- This part holds the front of a robot vacuum's bumper to the chassis and guides its stroke: 4 mm to the rear, with up to 2.5 mm of sway. A push from the side must also end as a rearward stroke.
- Datum: the bumper's axis at rest, floor at z 0, bearings from the nose.
- Two chassis pegs, 5 mm in diameter, stand at 98 mm to each side and 120 mm ahead of the axis. Between chassis and bottom cover, z 20.0 to 22.8 is free there. The cover's rim ends at about R165.5 when the bumper is at rest, with its top at z 19.3.
- The bumper's screw faces lie at z 22.6, R170.5, bearings ±10 and ±37, for 2.2 mm screws with 4.2 mm heads, 1.83 mm high. Its lip starts at R173.25, and locating ribs 1.3 degrees wide stand at ±40.
- Floor sensors, 28 mm wide, stand at ±17 with their outer corners at about R162 when the bumper is at rest.
- 200,000 a year.

The strip has to hook under the chassis, slide, and steer. It is a flat PC-ABS moulding, 2.4 mm thick, which leaves 0.2 mm above and below in the slot between chassis and cover. A flat piece needs only a simple two-plate mould.

It runs from R165.5 to 173 and ends 0.1 degree short of the bumper's ribs, which locate it. Two tongues, 18 mm wide, reach in to the pegs. Each has a V-shaped opening that fits the peg with 0.15 mm at its point and widens by 2.5 mm to each side over the 4 mm stroke. The point centres the bumper at rest, and the V's flanks turn a sideways push into a stroke to the rear.

At full stroke the inner edge would touch the corners of the floor sensors, so it is cut back to R168 there. The screw heads sink 1.45 mm into slots from below, up to z 21.65, and clamp 0.95 mm of plastic. They still stand 0.38 mm below the strip, at z 19.82, and near full stroke they pass over the cover's rim at z 19.3. When the strip rests on the cover, 0.2 mm lower, 0.32 mm is left. Slots 0.3 mm shallower would keep 1.25 mm of plastic under the heads, but leave only 0.02 mm over the rim, and the heads could rub.

The model, in build123d:

```python
"""Middle arc."""

import math
from itertools import groupby
from build123d import *

DRAFT = 0.6
CLEAR_S = 2.5
HEAD_S = 4.8


def both(*points):
    return [(side * x, y) for x, y in points for side in (1, -1)]


def polar(radius, angle, centre=(0, 0)):
    return centre[0] + radius * math.cos(math.radians(angle)), centre[1] + radius * math.sin(math.radians(angle))


def bearing_of(radius, bearing, centre=(0, 0)):
    return polar(radius, bearing - 90, centre)


def heading(a, b):
    return math.degrees(math.atan2(b[1] - a[1], b[0] - a[0]))


BUMPER_Y = -4
BUMPER_TRAVEL = 4
ARC_R, ARC_Z, ARC_SPLIT, ARC_SCREW_R, ARC_SCREWS, ARC_SEAT = (165.5, 173), (20.2, 22.6), 40, 170.5, (10, 37, 64, 84.5), 21.65
GUIDE_PEGS = both((98, -124))
GUIDE_PEG_D = 5
BUMPER_SWAY = 2.5
CLIFF_AT = (17, -17, 79.6, -79.6)


def rect(x0, x1, y0, y1, radius=0):
    with BuildSketch() as sketch, Locations(((x0 + x1) / 2, (y0 + y1) / 2)):
        RectangleRounded(abs(x1 - x0), abs(y1 - y0), radius) if radius else Rectangle(abs(x1 - x0), abs(y1 - y0))
    return sketch.face()


def disc(diameter, at=(0, 0)):
    return Face(Wire.make_circle(diameter / 2, Plane((*at, 0))))


def discs(diameter, points):
    return [disc(diameter, at) for at in points]


def hull(*circles):
    """The line of a belt round circles (x, y, radius)."""
    ring = [c for c, _ in groupby(max(circles, key=lambda c: polar(c[0], k)[0] + polar(c[1], k)[1] + c[2]) for k in range(360))]
    ring = ring[:-1] if ring[0] == ring[-1] else ring
    pairs = list(zip(ring, ring[1:] + ring[:1]))
    ways = [heading(a, b) - math.degrees(math.acos((a[2] - b[2]) / math.dist(a[:2], b[:2]))) for a, b in pairs]
    with BuildSketch() as sketch:
        with BuildLine():
            for (a, b), way, before in zip(pairs, ways, ways[-1:] + ways):
                CenterArc(a[:2], a[2], before, (way - before) % 360)
                Line(polar(a[2], way, a), polar(b[2], way, b))
        make_face()
    return sketch.face()


def slot(a, b, width):
    return hull((*a, width / 2), (*b, width / 2))


def sector(inner, outer, first, last):
    """Part of a ring between two bearings."""
    with BuildSketch() as sketch:
        with BuildLine():
            for radius in (inner, outer):
                CenterArc((0, 0), radius, first - 90, last - first)
            for end in (first, last):
                Line(bearing_of(inner, end), bearing_of(outer, end))
        make_face()
    return sketch.face()


def drafted(outlines, start, end, lean=DRAFT, on=Plane.XY):
    """Prisms on the outlines from start to end, which narrow by lean degrees."""
    prisms = []
    for face in (f for o in (outlines if isinstance(outlines, list) else [outlines]) for f in o.faces()):
        prism = Solid.extrude(Pos(0, 0, start) * face, (0, 0, end - start))
        if lean:
            sides = [f for f in prism.faces() if abs(f.normal_at().Z) < 0.5]
            prism = prism.draft(sides, Plane((0, 0, start), z_dir=(0, 0, end - start)), lean)
        prisms.append(on.location * prism)
    return prisms


def pad(outlines, start, end, lean=DRAFT, on=Plane.XY):
    add(drafted(outlines, start, end, lean, on))


def pocket(outlines, start, end, lean=DRAFT, on=Plane.XY):
    add(drafted(outlines, start, end, lean, on), mode=Mode.SUBTRACT)


def holes(diameter, points, start, end, on=Plane.XY):
    pocket(discs(diameter, points), start, end, 0, on)


def shifted(points, by):
    return [(x + by[0], y + by[1]) for x, y in points]


def arc_screws(*bearings):
    return [bearing_of(ARC_SCREW_R, b) for b in bearings]


first = -ARC_SPLIT + 0.75
last = ARC_SPLIT - 0.75
screws = [s * b for b in ARC_SCREWS[:2] for s in (1, -1)]
reliefs = CLIFF_AT[:2]
guides = shifted(GUIDE_PEGS, (0, -BUMPER_Y))

with BuildPart() as arc:
    with BuildSketch(mode=Mode.PRIVATE) as plan:
        add(sector(*ARC_R, first, last))
        add([sector(160, 168, at - 6, at + 6) for at in reliefs], mode=Mode.SUBTRACT)  # clear the cliff sensors
        for x, y in guides:  # a V centres the bumper, and turns a knock from the side into a stroke that trips the switches
            corners = [(x, y - 0.15), *[(x + s * BUMPER_SWAY, y - BUMPER_TRAVEL - 0.2) for s in (1, -1)]]
            add(rect(x - 9, x + 9, -170, y + 7, 3) & disc(2 * ARC_R[0] + 2))
            add(hull(*[(*at, GUIDE_PEG_D / 2 + 0.15) for at in corners]), mode=Mode.SUBTRACT)
    pad(plan.sketch, *ARC_Z, 0)
    pocket([slot(bearing_of(ARC_SCREW_R, b), bearing_of(ARC_R[1] + 2, b), HEAD_S) for b in screws], ARC_Z[0], ARC_SEAT, 0)
    holes(CLEAR_S, arc_screws(*screws), *ARC_Z)

result = arc.part
```
